A cart's white body ends at the front in a strip just above the open slot through which its safety scanners look. This part is that strip.

- Datum: the cart's middle and the ground. The front face is 412.5 mm ahead, the side faces 315 mm out, and the corners are cut off by 40 x 40 mm.
- It fills the height from 140 mm, the slot's top, to the next cover at 195 mm.
- At the sides it meets the side panels 330.5 mm ahead of the middle; seams are 0.6 mm.
- Two M3 threads behind the front face, 200 mm either side of the middle, 185 mm up.
- Just behind the front face, a scanner fills one corner from 243 mm outward.
- Nothing may hang into the slot, and hands can touch the lower edge.
- 60 a year.

Hands reach the lower edge, and a bare strip 55 mm high and about 750 mm round would flutter. One flange answers both: along the front, the bottom is folded 15 mm inward, which stiffens the face and puts a round fold where hands pass. Fingers in the slot can still reach the cut edge, 15 mm in, so it is brushed to a 0.3 mm radius on both faces before bending. It lies above 140 mm, so the slot stays clear.

The flange stops 218 mm from the middle. Carried on to the corner, it would hit the scanner from 243 mm outward. Beyond it, the bare edge is brushed to the same 0.3 mm radius. A relief at each end keeps the fold from tearing.

The rest is a 1.5 mm DC01 strip with four bends of 45 degrees, so the chamfered corners come from the brake without a weld. The screw holes are 3.6 mm for M3, which lets the fitter set the seams even. At 60 a year a laser blank and five bends beat any pressing tool. White powder coat finishes it.

CAD program (CadQuery, mm):

```python
"""Lower band. The lowest strip of the front, over the scanner slot.

Drawn about the cart's middle and the ground, but half a turn from its place: its front face is at +x, which is aft on the cart.
"""

import math
import cadquery as cq

LENGTH = 825
WIDTH = 630
CORNER = 40
END, SIDE = LENGTH / 2, WIDTH / 2
SKIN, GAP, RELIEF, RELIEF_DEPTH = 1.5, 0.3, 1.5, 4  # cover sheet, half a seam, a bend relief
END_IN = END - SKIN
SLOT_Z = 140
BAND_Z = 195
SEAM_X = 330.5  # where the end covers meet the side panels
END_RETURN_Y = 218
RETURN = 15
COVER_SCREW_Y = 200
LOW_SCREW_Z = 185
COVER_HOLE = 3.6  # wide on M3, so that the seams can be set
BEND = 2 * SKIN  # outside radius of a bend; the inside radius is SKIN


def wrap_core(inset, z0, z1):
    """The filled outline of an end cover, moved inward by inset, with its bends rounded."""
    shift = inset * math.tan(math.pi / 8)
    half = [
        (SEAM_X + GAP, inset - SIDE),
        (END - CORNER - shift, inset - SIDE),
        (END - inset, CORNER - SIDE + shift),
    ]
    return (
        cq.Workplane("XY", origin=(0, 0, z0))
        .polyline(half + [(x, -y) for x, y in reversed(half)])
        .close()
        .extrude(z1 - z0)
        .edges("|Z and (not <X)")
        .fillet(BEND - inset)
    )


# The wall of an end cover: side, chamfer, end, chamfer, side.
wall = wrap_core(0, SLOT_Z, BAND_Z - GAP).cut(wrap_core(SKIN, SLOT_Z, BAND_Z - GAP))

# A flange folded inward from the end cover's lower edge, between two reliefs.
relief = cq.Workplane("XY").box(
    SKIN + 1, 2 * (END_RETURN_Y + RELIEF), RELIEF_DEPTH, centered=(False, True, False)
).translate((END_IN - 1, 0, SLOT_Z))
end_return = (
    cq.Workplane("XZ")
    .moveTo(END - RETURN, SLOT_Z)
    .lineTo(END - BEND, SLOT_Z)
    .tangentArcPoint((END, SLOT_Z + BEND), relative=False)
    .lineTo(END, SLOT_Z + 10)
    .lineTo(END_IN, SLOT_Z + 10)
    .lineTo(END_IN, SLOT_Z + BEND)
    .tangentArcPoint((END - BEND, SLOT_Z + SKIN), relative=False)
    .lineTo(END - RETURN, SLOT_Z + SKIN)
    .close()
    .extrude(END_RETURN_Y, both=True)
)

screw_holes = (
    cq.Workplane("YZ", origin=(END, 0, 0))
    .pushPoints([(s * COVER_SCREW_Y, LOW_SCREW_Z) for s in (1, -1)])
    .circle(COVER_HOLE / 2)
    .extrude(-16)
)

result = wall.cut(relief).union(end_return).cut(screw_holes)
```
